Join a joint gear to the hollow arm link above it, 100 a year. Peak loads: 750 Nm of tilt, and 750 Nm of torque about the gear's axis.

Datum: the gear's output face, z upward.

**Gear.** Output face 126 mm across, with a 44 mm pilot bore, eight M8 threads on an 84 mm circle (first at 22.5°) and a 6 mm dowel on that circle at 0°. Round it, fixed screw heads reach z = 5 and 157 mm diameter. Outside these, the fixed casting has a 160 mm bore and ends at z = 8.

**Link.** Its sleeve has a 169 mm bore from z = 8.5 up to a flat seat at z = 18.5, with a 1 mm round in the corner. A 4 mm dowel clocks it, on a 158.5 mm circle at 45°. Twenty M4 countersunk screws (first at 0°) come in from outside, sloping down at 60° to the axis. Their heads lie on a 176 mm circle at z = 16.8.

**Connector.** 33 mm body; its 36 mm flange rests at z = 7.

All seats must run true to one axis, so this is a turned piece. 6061 is light and takes threads well.

From below, a 2.5 mm spigot centres it in the gear's pilot. A 124 mm foot stands on the output face. Above z = 5.5 the ring widens over the fixed screw heads with 0.5 mm to spare. It reaches 168.9 mm only from z = 8.5, clear of the casting.

That rim centres the link, and its top at z = 18.5 carries it. The twenty slanted threads lie in the rim, so their screws pull the link down. At 3.5 kN each they give 20 × 3.5 × cos 60° = 35 kN. The link's seat is at least 150 mm across, so tilt would lift it at 4 × 750 / 0.15 = 20 kN at most. The torque is 750 / 0.0845 = 8.9 kN at the rim, or 0.44 kN across each slanted screw. An M4 of class 8.8 bears about 4 kN in shear, so they hold it even without friction. On the gear, eight M8 screws at 17 kN each hold 8 × 17 × 0.15 × 42 = 860 Nm by friction.

Inside the rim a 148 mm recess goes down to z = 13, where the eight M8 heads sit. The 33 mm bore has a 37 mm step for the connector's flange.

The part in CadQuery (millimetres):

```python
"""Output ring base. Bolted to the gear. The next link stands on its face, is centred by its rim and clocked by a dowel"""

import cadquery as cq

GAP = 0.5
EDGE = 0.5
SLIDE_FIT = 0.04
DOWEL_FIT = 0.05
LINK_WALL = 6
PILOT_H = 2.5
SEAM_SCREW = 4
SEAM_SCREW_L = 12
SEAM_SLANT = 60
SEAM_HEAD = (2.5, 1.7)
SEAM_DOWEL, SEAM_DOWEL_ANGLE, SEAM_FIT, SEAM_CORNER = 4, 45, 0.1, 1
SEAM_COVER_T = 2.5
PITCH = {2: 0.4, 3: 0.5, 4: 0.7, 5: 0.8, 6: 1, 8: 1.25, 10: 1.5, 12: 1.75}
TAP_DRILL = {3: 2.5, 4: 3.3, 5: 4.2, 6: 5, 8: 6.8, 10: 8.5, 12: 10.2}
CLEAR = {3: 3.4, 4: 4.5, 5: 5.5, 6: 6.6, 8: 9, 10: 11, 12: 13.5}

# The drive. Its axis is z; the gear's output face lies at z = 0, the motor below.
gear_d, gear_screw = 160, 6
inner_d, pilot_d, hub_bore = 126, 44, 33
out_circle, out_screw, out_screws = 84, 8, 8
socket_z = 7
mouth_z = gear_screw + 2
dowel_d = min(out_screw - 1, 6)

# The seam. Slanted screws draw the next link's sleeve down.
seam_d, web, recess_d, screws, first_screw, sleeve_l = 186, 4.5, 148, 20, 0, 10
under_z = mouth_z + GAP
floor_z = under_z + web
joint_z = under_z + sleeve_l
sleeve_d = seam_d - 2 * SEAM_COVER_T
seam_pilot_d = sleeve_d - 2 * LINK_WALL


def half_section(corners, edge=EDGE):
    """The outline to revolve about z, from (diameter, z) corners. Every square outside corner gets a lead-in chamfer."""
    points = [cq.Vector(d / 2, z) for d, z in corners]
    triples = list(zip(points[-1:] + points, points, points[1:] + points[:1]))
    sense = sum(here.cross(after).z for _, here, after in triples)
    outline = []
    for before, here, after in triples:
        back, on = before - here, after - here
        if on.cross(back).z * sense > 0 and abs(back.dot(on)) < 1e-6:
            size = min(edge, 0.4 * back.Length, 0.4 * on.Length)
            outline += [here + back.normalized() * size, here + on.normalized() * size]
        else:
            outline.append(here)
    return outline


SEAM_THREAD_START = 2.5
SEAM_THREAD_L = SEAM_SCREW_L - SEAM_THREAD_START + 1.6 * PITCH[SEAM_SCREW]

hub_pilot = pilot_d - SLIDE_FIT
pilot = seam_pilot_d - SEAM_FIT
step_z = gear_screw - GAP  # the web is as thick as the heads of the gear's screws allow

corners = [
    (hub_bore, -PILOT_H), (hub_pilot, -PILOT_H), (hub_pilot, 0),
    (inner_d - 2, 0), (inner_d - 2, step_z),
    (gear_d - 2, step_z), (gear_d - 2, under_z),
    (pilot, under_z), (pilot, joint_z - SEAM_CORNER), (pilot - 2 * SEAM_CORNER, joint_z),
    (recess_d, joint_z), (recess_d, floor_z),
    (hub_bore + 4, floor_z), (hub_bore + 4, socket_z), (hub_bore, socket_z),
]
ring = cq.Workplane("XZ").polyline(half_section(corners)).close().revolve(360, (0, 0, 0), (0, 1, 0))

# output screws and dowel
floor = cq.Workplane("XY", origin=(0, 0, floor_z))
ring = (
    ring.copyWorkplane(floor)
    .polarArray(out_circle / 2, 180 / out_screws, 360, out_screws)
    .hole(CLEAR[out_screw])
)
ring = ring.copyWorkplane(floor).pushPoints([(out_circle / 2, 0)]).hole(dowel_d + DOWEL_FIT)

# seam dowel
ring = (
    ring.copyWorkplane(cq.Workplane("XY", origin=(0, 0, joint_z)))
    .polarArray((seam_pilot_d + recess_d) / 4, SEAM_DOWEL_ANGLE, 360, 1)
    .hole(SEAM_DOWEL - 0.02, SEAM_DOWEL + 1)
)

# slanted blind threads, drilled three pitches deeper
inside, below = SEAM_HEAD
thread_start = cq.Workplane("XY", origin=(0, 0, -SEAM_THREAD_START))
core = thread_start.circle(TAP_DRILL[SEAM_SCREW] / 2).extrude(-SEAM_THREAD_L - 3 * PITCH[SEAM_SCREW])
tapped = (
    cq.Workplane("XY", origin=(0, 0, -SEAM_THREAD_START))
    .circle(SEAM_SCREW / 2)
    .extrude(-SEAM_THREAD_L)
    .union(core)
    .rotate((0, 0, 0), (0, 1, 0), SEAM_SLANT)
)
seam_threads = (
    cq.Workplane("XY", origin=(0, 0, joint_z - below))
    .polarArray(sleeve_d / 2 - inside, first_screw, 360, screws)
    .eachpoint(lambda loc: tapped.val().moved(loc), True)
)

result = ring.cut(seam_threads)
```
